An exoskeleton holds the wearer's boot in a stirrup under the arch. Something must reach round behind, so that the boot cannot slip out backward. Datum: the boot's middle line, at the stirrup's centre.

- The stirrup's legs are 113.5 mm apart over their outsides and 34 mm wide. Each has two M5 holes, 8.5 mm ahead of and behind the centre.
- The boot narrows to about 88 mm at the heel, whose back is 125 mm behind the centre.
- On the outer side, fixed parts of the leg stand 60.6 mm from the middle line between 34 and 70 mm behind the centre, and a screw head stands at 55 mm, 70 mm behind. The boot rises past them by 53 mm at each step. It hangs on a ball joint beside the stirrup's centre, which lets it turn and lean by up to 14° each way.
- Pull on the heel: about 100 N.
- It works in mud splash and rain. 40 a year.

The screw head decides the shape. A band running straight back from the stirrup would be 59.4 mm from the middle line on its outside, and would strike the head at 55 mm. So each side turns inward by 10° just behind the stirrup. At the screw head its outside is then 50.7 mm from the middle, which leaves at least 3 mm over the head's width.

That gap is for a boot in line with the leg. With the heel up, an outward turn of about 3° on the ball joint brings the band against the screw head, where it can catch. A closer band cannot cure this: 14° takes 17 mm there, and the boot's own heel leaves only 11 mm. The parts at 60.6 mm lie lower than the head, and from about 6° the band would catch under them first. Before the band is made, the leg needs a smooth guide that starts below all these parts, outside the band's place at 14°, and brings the heel's outward turn down to 2° before the band reaches them.

The sides run into a round cup of 45 mm inner radius, which suits an 88 mm heel. Its inside lies 128 mm behind the centre, 3 mm clear of the boot.

The pull is light, so a strip 22 mm wide and 2.66 mm thick is ample. 5052-H32 takes the bends without cracking and stands up to wet use. The strip is cut by laser with its four 5.5 mm holes, rolled to shape and hard anodised. Its front ends are rounded at 8 mm.

CAD program (build123d, mm):

```python
"""Heel band. The origin is on the outside of one front end, at mid-height; X runs rearward and Z across to the other side.
The stirrup's centre, on the boot's middle line, is at X 17, Z 59.4."""

import math
from build123d import *

M5_CLEAR = 5.5
BRACKET_THICK = 2.66
STIRRUP_WIDE = 104
STIRRUP_STRIP = 34
STIRRUP_THICK = 4.76
HEEL_BAND, HEEL_STRAIGHT, BAND_BOLTS = 22, 35, 8.5
HEEL_TAPER, HEEL_CUP = (10, 25), 45  # the band narrows to the boot's heel, and so passes the leg's fixed parts as it rises


def turned(point, angle):
    """A point in a plane, turned about the origin."""
    c, s = math.cos(math.radians(angle)), math.sin(math.radians(angle))
    return (point[0] * c - point[1] * s, point[0] * s + point[1] * c)


def shifted(point, by, angle=0):
    step = turned(by, angle)
    return (point[0] + step[0], point[1] + step[1])


def stations(path, thick, base=0):
    """Place and direction of a bent strip's underside at each end of each stretch; stretch number base starts at the origin, along X."""
    found = [((0, 0), 0)]
    for stretch in path:
        at, way = found[-1]
        if isinstance(stretch, tuple):
            angle, radius = stretch
            reach = radius + thick if angle > 0 else -radius
            found.append((shifted(shifted(at, (0, reach), way), (0, -reach), way + angle), way + angle))
        else:
            found.append((shifted(at, (stretch, 0), way), way))
    (x, y), zero = found[base]
    return [(turned((at[0] - x, at[1] - y), -zero), way - zero) for at, way in found]


INSTEP_HALF = STIRRUP_WIDE / 2 + STIRRUP_THICK + BRACKET_THICK
HEEL_BENDS = [HEEL_TAPER, (180 - 2 * HEEL_TAPER[0], HEEL_CUP), HEEL_TAPER]
HEEL_SLANT = (INSTEP_HALF - stations(HEEL_BENDS, BRACKET_THICK)[-1][0][1] / 2) / math.sin(math.radians(HEEL_TAPER[0]))
HEEL_BAND_PATH = [HEEL_STRAIGHT, HEEL_TAPER, HEEL_SLANT, HEEL_BENDS[1], HEEL_SLANT, HEEL_TAPER, HEEL_STRAIGHT]


def strip_side(path, thick, base=0):
    """The edge of a bent strip."""
    ends = stations(path, thick, base)
    edges = [Edge.make_line(at, shifted(at, (0, thick), way)) for at, way in (ends[0], ends[-1])]
    for stretch, (a, way), (b, next_way) in zip(path, ends, ends[1:]):
        for lift in (0, thick):
            start, end = shifted(a, (0, lift), way), shifted(b, (0, lift), next_way)
            edges.append(Edge.make_tangent_arc(start, turned((1, 0), way), end) if isinstance(stretch, tuple) else Edge.make_line(start, end))
    return Face(Wire(edges))


def strip(path, thick, width, base=0):
    """A strip bent in the XZ plane; a positive bend folds up."""
    with BuildPart() as bent:
        with BuildSketch(Plane.XZ):
            add(strip_side(path, thick, base))
        extrude(amount=width / 2, both=True)
    return bent.part


with BuildPart() as band:
    add(strip(HEEL_BAND_PATH, BRACKET_THICK, HEEL_BAND))
    fillet(band.edges().filter_by(Axis.Z).group_by(Axis.X)[0], 8)
    with Locations((STIRRUP_STRIP / 2, 0)), GridLocations(2 * BAND_BOLTS, 0, 2, 1):
        Hole(M5_CLEAR / 2)

result = band.part
```
